- Fixes one small motor to the arm of a 15 g quadcopter and serves as its landing foot. Four per aircraft, 400,000 a year.
- Heights are from the floor, on the motor's axis.
- Arm: a board 1.0 mm thick, underside at 8.4 mm, with a 6.5 mm hole and two 1.2 mm keyways centred 3.1 mm fore and aft.
- Motor: 5.0 mm across, from 4.1 to 16.6 mm, inserted from above after this part is on the arm. Two 0.5 mm leads leave its lower end fore or aft. Two 0.7 mm lugs under it can stop it turning; they sit 1.4 mm left and right of centre and 1.3 mm off centre, away from the leads.
- A propeller hub 3.1 mm across spins from 16.9 mm upward.
- Loads: 75 mN lift, 1.0 mN m stall torque, 5 to 10 N upward when an owner pulls the propeller off, and falls from 1.5 m.
- Used indoors. Assembly should be quick and without loose hardware.

Quick assembly points to snaps at both joints, so the part is moulded in PA6, which bends without cracking.

It is pushed down through the hole until its collar rests on the board. Two tongues 1.6 mm wide have barbs that reach 0.2 mm under the edge. Passing the hole strains them about 1.5 x 0.7 x 0.2 / 2.2² = 4 %, acceptable for one fitting. The motor then stands 0.04 mm behind them and locks them. Four crush ribs remove play, and two keys, 6.05 mm apart, can take the stall torque at 1.0 / 6.05 = 0.17 N each.

Two ribbed fingers hook over the motor and grip it just below. The grip spreads each finger by 0.1 mm, so the hooks, drawn 0.4 mm over the motor, reach only about 0.3 mm. The hooks' faces slope to take up differences in motor length, but a 10 N pull then pushes each finger outward with about 3.5 N. That needs a test, and moisture will soften the grip.

A window 3.7 mm wide lets the leads out and stops the motor's lugs. Below it, two legs end in inward toes that form the foot.

CAD program (CadQuery, mm):

```python
"""Motor holder."""

import math
import cadquery as cq

BOARD_Z, BOARD_T = 8.4, 1.0
SEAM = BOARD_Z + BOARD_T            # the board's upper face
SEAT_D = 6.5
KEY_D = 1.0
KEYWAY_AT = 3.1
SLEEVE_R, FOOT_R, FINGER_R, HOLDER_H = 3.2, 2.95, 3.1, 17.4
COLLAR_R, COLLAR_H, COLLAR_NOTCH = 3.95, 1.6, 1.8
FINGER_RIB_W, FINGER_RIB_X, HOOK_X, HOOK_W = 1.3, (3.55, 3.25), 2.1, 3.0
SLIT_X, SLIT_Z, RAMP_Z, RAMP_W = (0.8, 1.3), 6.1, 4.8, 0.6
BARB_R, BARB_SLOPE, BARB_LAND, BARB_L = 3.45, 30, 0.1, 0.9
CRUSH_D, CRUSH = 1.0, 0.04          # four crush ribs stand so far into the seat's wall, and the barbs into its edge
FINGER_EDGE = [(1.3, 11.4), (1.8, 11.8), (2.05, 15.2), (2.35, 15.8)]   # x and z of the fingers' sides
WINDOW_W, WINDOW_Z, FLOOR_Z, FLOOR_T, FLOOR_W = 3.7, 5.1, 2.3, 0.65, 2.6
LEG_W, LEG_GAP, TOE_GAP, TOE_T, HEEL_X, HEEL_R = 1.9, 4.4, 2.7, 0.8, 2.45, 0.7
BORE_DRAFT = 0.5
HOOK_RAMP = 0.2                     # the hooks' faces slope, to take up the motor's length
FINGER_GRIP, FINGER_GRIP_Z = 0.1, (14.5, 14.9)      # between these heights each finger steps in by so much, and grips the can under its hook
MOTOR_D = 5.0
MOTOR_L = 12.5
MOTOR_Z = 4.1
MOTOR_TOP = MOTOR_Z + MOTOR_L


def outline(corners, plane="XZ", offset=0):
    """A closed wire through corners (u, v) or (u, v, radius) on a plane."""
    points = [cq.Vector(c[0], c[1]) for c in corners]
    turns = []
    for k, (p, c) in enumerate(zip(points, corners)):
        if len(c) < 3:
            turns.append((p, None, p))
            continue
        a, b = (points[k - 1] - p).normalized(), (points[(k + 1) % len(points)] - p).normalized()
        radius, half = c[2], math.acos(a.dot(b)) / 2
        reach = radius / math.tan(half)
        turns.append((p + a * reach, p + (a + b).normalized() * (radius / math.sin(half) - radius), p + b * reach))
    first = turns[-1][2]
    wire = cq.Workplane(plane).workplane(offset=offset).moveTo(first.x, first.y)
    for start, middle, end in turns:
        wire = wire.lineTo(start.x, start.y)
        if middle is not None:
            wire = wire.threePointArc((middle.x, middle.y), (end.x, end.y))
    return wire.close()


def prism(corners, plane, length):
    """A prism that reaches half its length to each side of the plane."""
    return outline(corners, plane, -length / 2).extrude(length)


def turned(corners):
    return outline(corners).revolve()


def block(x, y, z):
    return (
        cq.Workplane()
        .box(abs(x[1] - x[0]), abs(y[1] - y[0]), abs(z[1] - z[0]), centered=False)
        .translate((min(x), min(y), min(z)))
    )


def holder_bores(bottom=FLOOR_Z):
    """The seat of the motor: its middle opens upward, and a strip under each hook, as wide as the gap between the toes, opens downward."""
    r, slope, knee = MOTOR_D / 2, math.tan(math.radians(BORE_DRAFT)), MOTOR_TOP - 0.01
    middle = turned([(0, MOTOR_Z), (r, MOTOR_Z), (r + slope * HOLDER_H, MOTOR_Z + HOLDER_H), (0, MOTOR_Z + HOLDER_H)])
    for way in (-1, 1):
        middle = middle.cut(block((way * HOOK_X, way * 4), (-TOE_GAP / 2, TOE_GAP / 2), (0, 30)))
    side = [(r - grip + slope * (knee - z), z) for z, grip in zip((bottom, *FINGER_GRIP_Z, knee), (0, 0, FINGER_GRIP, FINGER_GRIP))]
    outer = turned([(0, bottom), *side, (HOOK_X, MOTOR_TOP + HOOK_RAMP), (0, MOTOR_TOP + HOOK_RAMP)])
    outer = outer.intersect(block((-4, 4), (-TOE_GAP / 2, TOE_GAP / 2), (bottom, 30)))
    return middle, outer


def holder_window():
    return prism([(-WINDOW_W / 2, FLOOR_Z), (WINDOW_W / 2, FLOOR_Z), (WINDOW_W / 2, WINDOW_Z, 0.7), (-WINDOW_W / 2, WINDOW_Z, 0.7)], "YZ", 10)


def foot_gap():
    return prism([(-LEG_GAP / 2, TOE_T, 0.4), (LEG_GAP / 2, TOE_T, 0.4), (LEG_GAP / 2, FLOOR_Z), (-LEG_GAP / 2, FLOOR_Z)], "YZ", 10)


hook_z, fall, edge_r = MOTOR_TOP + 0.03, math.tan(math.radians(BARB_SLOPE)), SEAT_D / 2 + CRUSH
tongue_z, crest_z = (BOARD_Z - (r - edge_r) * fall for r in (SLEEVE_R - 0.15, BARB_R))
side_gap = [(SLIT_X[0], tongue_z), (SLIT_X[0], SLIT_Z, 0.24), (SLIT_X[1], SLIT_Z, 0.24), *FINGER_EDGE, (FINGER_EDGE[-1][0], hook_z), (HOOK_X, hook_z),
            (HOOK_X, HOLDER_H - 0.4), (HOOK_X + 0.5, HOLDER_H), (HOOK_X + 0.5, HOLDER_H + 1)]
leg_cut = [(LEG_W / 2 - 0.35, -0.01), (LEG_W / 2, 0.3), (LEG_W / 2 + 0.05, FLOOR_Z, 0.7), (HEEL_X, FLOOR_Z, HEEL_R), (HEEL_X + 0.2, WINDOW_Z - 1), (5, WINDOW_Z - 1), (5, -0.01)]

collar = (
    cq.Workplane("XZ")
    .moveTo(SLEEVE_R, SEAM + COLLAR_H)
    .lineTo(0, SEAM + COLLAR_H)
    .lineTo(0, SEAM)
    .lineTo(COLLAR_R, SEAM)
    .lineTo(COLLAR_R, SEAM + 0.45)
    .radiusArc((SLEEVE_R, SEAM + COLLAR_H), 1.4)
    .close()
    .revolve()
    .intersect(block((-5, 5), (-SLEEVE_R - 0.1, SLEEVE_R + 0.1), (0, 20)))
    .cut(block((-5, 5), (-COLLAR_NOTCH / 2, COLLAR_NOTCH / 2), (0, 20)))
)

barbs = turned([(SLEEVE_R - 0.2, crest_z - BARB_L), (BARB_R, crest_z - BARB_LAND), (BARB_R, crest_z), (SLEEVE_R - 0.15, tongue_z), (SLEEVE_R - 0.2, tongue_z)])
barbs = barbs.intersect(block((-SLIT_X[0], SLIT_X[0]), (-5, 5), (0, 20)))

holder = turned([(0, 0), (FOOT_R, 0, 0.4), (SLEEVE_R - 0.08, FLOOR_Z), (SLEEVE_R, SLIT_Z), (SLEEVE_R, SEAM), (SLEEVE_R + 0.1, SEAM), (FINGER_R, HOLDER_H, 0.3), (0, HOLDER_H)])
holder = holder.union(collar)

# the rib of each finger, and the key under it
(foot, top), tip = FINGER_RIB_X, FINGER_EDGE[-1][1]
holder = holder.union(prism([(-foot, SEAM), (foot, SEAM), (top, tip), (top - 0.4, tip + 0.4), (0.4 - top, tip + 0.4), (-top, tip)], "XZ", FINGER_RIB_W))
keys = (
    cq.Workplane("XY", origin=(0, 0, SEAM))
    .rarray(2 * KEYWAY_AT - 0.15, 1, 2, 1)
    .circle(KEY_D / 2)
    .extrude(-(BOARD_T - 0.1))
)
holder = holder.union(keys)

# the crush ribs, and the barbs that catch under the board; the motor, once in, backs both
crush = turned([(0, BOARD_Z - 0.4), (CRUSH_D / 2 - 0.15, BOARD_Z - 0.4), (CRUSH_D / 2, BOARD_Z + 0.1), (CRUSH_D / 2, SEAM), (0, SEAM)])
crush_ribs = cq.Workplane().polarArray(edge_r - CRUSH_D / 2, 45, 360, 4).eachpoint(lambda loc: crush.val().moved(loc))
holder = holder.union(crush_ribs).union(barbs)
ramp = [(SLEEVE_R - 0.07, RAMP_Z), (SEAT_D / 2 + 0.08, crest_z - BARB_LAND)]
holder = holder.union(prism(ramp + [(-y, z) for y, z in ramp[::-1]], "YZ", RAMP_W))

for bore in holder_bores():
    holder = holder.cut(bore)
holder = holder.cut(prism(side_gap + [(-c[0], *c[1:]) for c in side_gap[::-1]], "XZ", 10))
hook_side = [(HOOK_W / 2, tip, 0.2), (5, tip - 0.8), (5, HOLDER_H + 1), (HOOK_W / 2 - 0.1, HOLDER_H + 1)]
for way in (-1, 1):
    holder = holder.cut(prism([(way * c[0], *c[1:]) for c in hook_side], "YZ", 10))

# the window for the leads, the floor under it, and the hooked feet
holder = holder.cut(holder_window())
holder = holder.union(block((-FLOOR_W / 2, FLOOR_W / 2), (-WINDOW_W / 2, WINDOW_W / 2), (FLOOR_Z, FLOOR_Z + FLOOR_T)))
for way in (-1, 1):
    holder = holder.cut(prism([(way * c[0], *c[1:]) for c in leg_cut], "XZ", 10))
holder = holder.cut(foot_gap()).cut(block((-5, 5), (-TOE_GAP / 2, TOE_GAP / 2), (-1, TOE_T)))

result = holder
```
